Please design the narrow band across a cabinet's front that will bear the machine's name. It sits between two larger covers whose edges are 84.2 mm apart, in an opening 449 mm wide, and its face lies level with theirs.

Behind each end stands a vertical steel ledge that reaches 18 mm into the opening over the band's whole height. The ledges have M4 threads at x ±216, y ±34.5 from the band's centre. Between the ledges there is at least 30 mm of free depth. The band carries no load except a hand leaning on it, but it must look flat beside its neighbours. There is 220 V equipment behind it, so it must be earthed: the ledges are, and the band's screws join it to them. Dry indoor use; 40 a year.

Flatness matters most here, because the band is seen edge to edge with two larger covers. A plain strip this long would bow under a hand, so the upper and lower edges fold back 14 mm.

The folds are 406 mm long and end at x ±203. The ledges begin at ±206.5, so 3.5 mm stays free. The short ends stay flat for the same reason: a fold there would land on a ledge.

The face is 446 x 83 mm. That leaves 1.5 mm at each end and a fine 0.6 mm line to the covers above and below. Four 4.5 mm holes at ±216 and ±34.5 take M4 screws with a little play for lining up. Material is DC01, 1.21 mm thick, laser cut, folded and powder coated; 40 a year would not repay a press tool. On the face, a spot 9 mm across is masked round each hole before coating, so that the 8 mm screw heads bear on bare steel and earth the band.

CAD program (build123d, mm):

```python
"""Name strip."""

from build123d import *

Y = Vector(0, 1, 0)
Z = Vector(0, 0, 1)
ORIGIN = Vector(0, 0, 0)
UP = (Align.CENTER, Align.CENTER, Align.MIN)
CUT = Mode.SUBTRACT
SIDES = (-1, 1)
CLEAR = {3: 3.4, 4: 4.5, 5: 5.5, 6: 6.6}
WIDTH = 1130
HEIGHT = 1250
BAY_W = 605
FRAME_Z = 95
TUBE = 38
PANEL_T = 1.21
TAB_T = 4.76
SILL_Z = FRAME_Z + TUBE
EAVE_Z = HEIGHT - TUBE
TOWER_OPEN = WIDTH - BAY_W - 2 * TUBE
TOWER_X = (BAY_W + WIDTH) / 2
GAP = 1.5
PANEL_FOLD = 14
TAB = 20
FRONT_BACK = 15
FRONT_SCREW_IN = 7
STRIP_Z, STRIP_H, STRIP_GAP = 840, 83, 0.6


def place(origin, z=Z, x=None):
    """A place whose z and x axes point as given."""
    return Plane(origin, x_dir=x, z_dir=z).location


def on_wall(origin, outward):
    """A place on an upright face: z outward, y up."""
    return place(origin, outward, Z.cross(outward))


def seen_from(where, point):
    """A point of the machine in the coordinates of a place."""
    return Plane(where).to_local_coords(Vector(point))


def block(xs, ys, zs, mode=Mode.ADD):
    with Locations((min(xs), min(ys), min(zs))):
        Box(*(abs(b - a) for a, b in (xs, ys, zs)), align=Align.MIN, mode=mode)


def rod(d, length, way, *starts, mode=Mode.ADD):
    with Locations(*[place(start, way) for start in starts or [ORIGIN]]):
        Cylinder(d / 2, length, align=UP, mode=mode)


def drill(d, depth, way, *starts):
    rod(d, depth, way, *starts, mode=CUT)


def slab(w, h, r, z0, z1, mode=Mode.ADD, at=(0, 0)):
    """A rectangle with round corners, from z0 to z1."""
    with BuildSketch(Plane.XY.offset(z0)) as outline:
        with Locations(at):
            RectangleRounded(w, h, r)
    extrude(outline.sketch, z1 - z0, mode=mode)


def folded(plane, points, t, wide):
    """Sheet whose middle runs through the points, bent to an inside radius of one thickness."""
    with BuildSketch(plane) as section:
        with BuildLine():
            FilletPolyline(*points, radius=1.5 * t)
        trace(line_width=t)
    extrude(section.sketch, wide / 2, dir=plane.z_dir, both=True)


def tray(w, h, t, fold, ear=0, turns=(0, 90, 180, 270)):
    """A panel with its face on z = 0 and its edges folded back; ears are flat corners that take the screws."""
    root = 2.5 * t
    if ear:
        slab(w, h, 1, -t, 0)
    else:
        block((root - w / 2, w / 2 - root), (root - h / 2, h / 2 - root), (-t, 0))
    for turn in turns:
        along, out = (w, h / 2) if turn % 180 == 0 else (h, w / 2)
        length = along - 2 * (ear or root)
        if ear:
            with Locations(Rot(0, 0, turn) * Pos(0, out, 0)):
                Box(length + 2 * t, 2 * root, 4 * t, mode=CUT)  # bend reliefs
        folded(Plane.YZ.rotated((0, 0, turn)), [(out - root, -t / 2), (out - t / 2, -t / 2), (out - t / 2, -fold)], t, length)


FRONT_W = TOWER_OPEN - 2 * GAP
FRONTS = {  # lower edge, upper edge, rows of screws
    "Lower front panel-1": (SILL_Z + GAP, STRIP_Z - STRIP_H / 2 - STRIP_GAP, 3),
    "Name strip-1": (STRIP_Z - STRIP_H / 2, STRIP_Z + STRIP_H / 2, 2),
    "Screen panel-1": (STRIP_Z + STRIP_H / 2 + STRIP_GAP, EAVE_Z - GAP, 2),
}
FRONT_AT = {name: on_wall((TOWER_X, FRONT_BACK, (z0 + z1) / 2), -Y) for name, (z0, z1, _) in FRONTS.items()}
FRONT_SCREWS = [(name, Vector(TOWER_X + side * (FRONT_W / 2 - FRONT_SCREW_IN), FRONT_BACK, z0 + FRONT_SCREW_IN + row * (z1 - z0 - 2 * FRONT_SCREW_IN) / (rows - 1)))
                for name, (z0, z1, rows) in FRONTS.items() for row in range(rows) for side in SIDES]


def pierce(where, d, *points):
    """Holes through a panel at points of the machine."""
    drill(d, TAB_T, -Z, *[seen_from(where, point) for point in points])


def front_panel(name):
    z0, z1, _ = FRONTS[name]
    tray(FRONT_W, z1 - z0, PANEL_T, PANEL_FOLD, ear=TAB, turns=(0, 180))
    pierce(FRONT_AT[name], CLEAR[4], *[screw for owner, screw in FRONT_SCREWS if owner == name])


with BuildPart() as strip:
    front_panel("Name strip-1")

result = strip.part
```
